A small servo motor lies lengthwise in a milled leg frame and drives a bevel gear. Design what holds it there.

Take the motor's axis and front face as datum. The motor has a 14 mm spigot, 2 mm high, and four M3 threads, 6 deep, on a 26 mm circle at 45°. The frame is 27 mm thick with a window 42 mm wide, centred on the axis. Each window wall is 16 mm thick and has two countersunk M3 holes, 4 mm in front of the motor's face and 4 mm either side of the axis across the frame's thickness. The gear's hub, 16 mm in diameter, ends 8.8 mm in front of that face. Its teeth, at a mean radius of 8.5 mm, mesh 20 mm in front of the face. Covers close over both sides of the frame. Peak torque is 0.75 N m. The gears mesh properly only if the motor stays square and centred. Motor and mount are joined on the bench and go in together. 600 a year.

The load is slight: 0.75 N m on a 13 mm radius is 14 N for each of four screws. The gear's teeth also push sideways: 0.75 N m on 8.5 mm is 88 N, and 20 mm in front of the face it tips the motor with 1.8 N m. Two screws, 18.4 mm from the other two, take that with about 50 N each, and an M3 screw clamps with over 1000 N. Position is what matters, so the part is a plain block of 6061-T6, milled, with a bore that centres the motor by its spigot.

It is 41.94 mm wide in the 42 mm window, so it slides in by hand and the walls still centre it across the window. It stays 0.2 mm below each face of the frame, out of the covers' way. In that direction the four edge screws centre it and keep it square: their countersunk heads draw themselves to the middle of their seats, whatever play the shanks have in the holes. So the block lies as true as these seats and its own threads are cut.

The 8 mm thickness has two reasons. It just fits in front of the gear's hub, with 0.8 mm left, and it leaves 2.5 mm of metal on each side of the M3 threads in the block's edges. There are two threads in each edge, 8 mm apart, so the block cannot rock about a single screw. The motor's own screws go through from the front and stand clear of the hub. The block stays uncoated.

The part in build123d (millimetres):

```python
"""Motor mount."""

import math
from build123d import *

Y = Vector(0, 1, 0)
Z = Vector(0, 0, 1)
CUT = Mode.SUBTRACT
HALF = 13.5
MOUNT_T = 8
MOTOR_CIRCLE = 26
MOUNT_SCREW_Z = 4
WINDOW_Y = 21
PITCH = {2: 0.4, 3: 0.5, 4: 0.7, 5: 0.8, 6: 1, 8: 1.25, 10: 1.5, 12: 1.75}
CLEAR = {2: 2.4, 3: 3.4, 4: 4.5, 5: 5.5, 6: 6.6, 8: 9, 10: 11, 12: 13.5}


def sin(angle):
    return math.sin(math.radians(angle))


def cos(angle):
    return math.cos(math.radians(angle))


def tan(angle):
    return math.tan(math.radians(angle))


def circle_of(d, count, start=0, at=(0, 0)):
    return [(at[0] + d / 2 * cos(start + 360 * k / count), at[1] + d / 2 * sin(start + 360 * k / count)) for k in range(count)]


def outline(*corners):
    """A face through corners (u, v) or (u, v, radius)."""
    turns = []
    for before, corner, after in zip(corners[-1:] + corners, corners, corners[1:] + corners[:1]):
        p = Vector(corner[:2])
        if len(corner) > 2:
            u, w = (Vector(before[:2]) - p).normalized(), (Vector(after[:2]) - p).normalized()
            half, r = u.get_angle(w) / 2, corner[2]
            turns.append((p + u * r / tan(half), p + (u + w).normalized() * (r / sin(half) - r), p + w * r / tan(half)))
        else:
            turns.append((p,))
    with BuildSketch() as s:
        with BuildLine():
            for turn, following in zip(turns, turns[1:] + turns[:1]):
                if len(turn) > 1:
                    ThreePointArc(*turn)
                if (turn[-1] - following[0]).length > 1e-5:
                    Line(turn[-1], following[0])
        make_face()
    return s.sketch


def oblong(u0, u1, v0, v1, r=0):
    return outline(*[(u, v, r)[:3 if r else 2] for u, v in ((u0, v0), (u1, v0), (u1, v1), (u0, v1))])


def along_z(sketch, z0, z1, mode=Mode.ADD):
    extrude(Pos(0, 0, z0) * sketch, z1 - z0, dir=Z, mode=mode)


def turned(*profile, at=(0, 0, 0), way=Z, mode=Mode.ADD):
    """A body of revolution through (diameter, length along the axis)."""
    plane = Plane(origin=at, z_dir=way)
    revolve(plane * (Plane.XZ * outline(*[(p[0] / 2, *p[1:]) for p in profile])), Axis(at, way), mode=mode)


def holes(spots, way, *stages):
    """Holes from their mouths inward; each stage is (diameter, depth)."""
    for d, depth in stages:
        with Locations(*[Plane(origin=spot, z_dir=way) for spot in spots]):
            Cylinder(d / 2, depth, align=(Align.CENTER, Align.CENTER, Align.MIN), mode=CUT)


def blind_taps(spots, way, m, depth):
    holes(spots, way, (m, depth), (m - PITCH[m], depth + 3 * PITCH[m]))


def seat(at, way, d, depth):
    """A bore with a lead-in."""
    turned((0, 0), (d + 0.8, 0), (d, 0.4), (d, depth), (0, depth), at=at, way=way, mode=CUT)


def on(z, spots):
    return [(u, v, z) for u, v in spots]


y = WINDOW_Y - 0.03
with BuildPart() as p:
    along_z(oblong(0.2 - HALF, HALF - 0.2, -y, y, 2), 0, MOUNT_T)
    seat((0, 0, 0), Z, 14, MOUNT_T)
    holes(on(0, circle_of(MOTOR_CIRCLE, 4, 45)), Z, (CLEAR[3], MOUNT_T))
    for k in (1, -1):
        blind_taps([(x, k * y, MOUNT_T / 2) for x in (-MOUNT_SCREW_Z, MOUNT_SCREW_Z)], -k * Y, 3, 10)

result = p.part
```
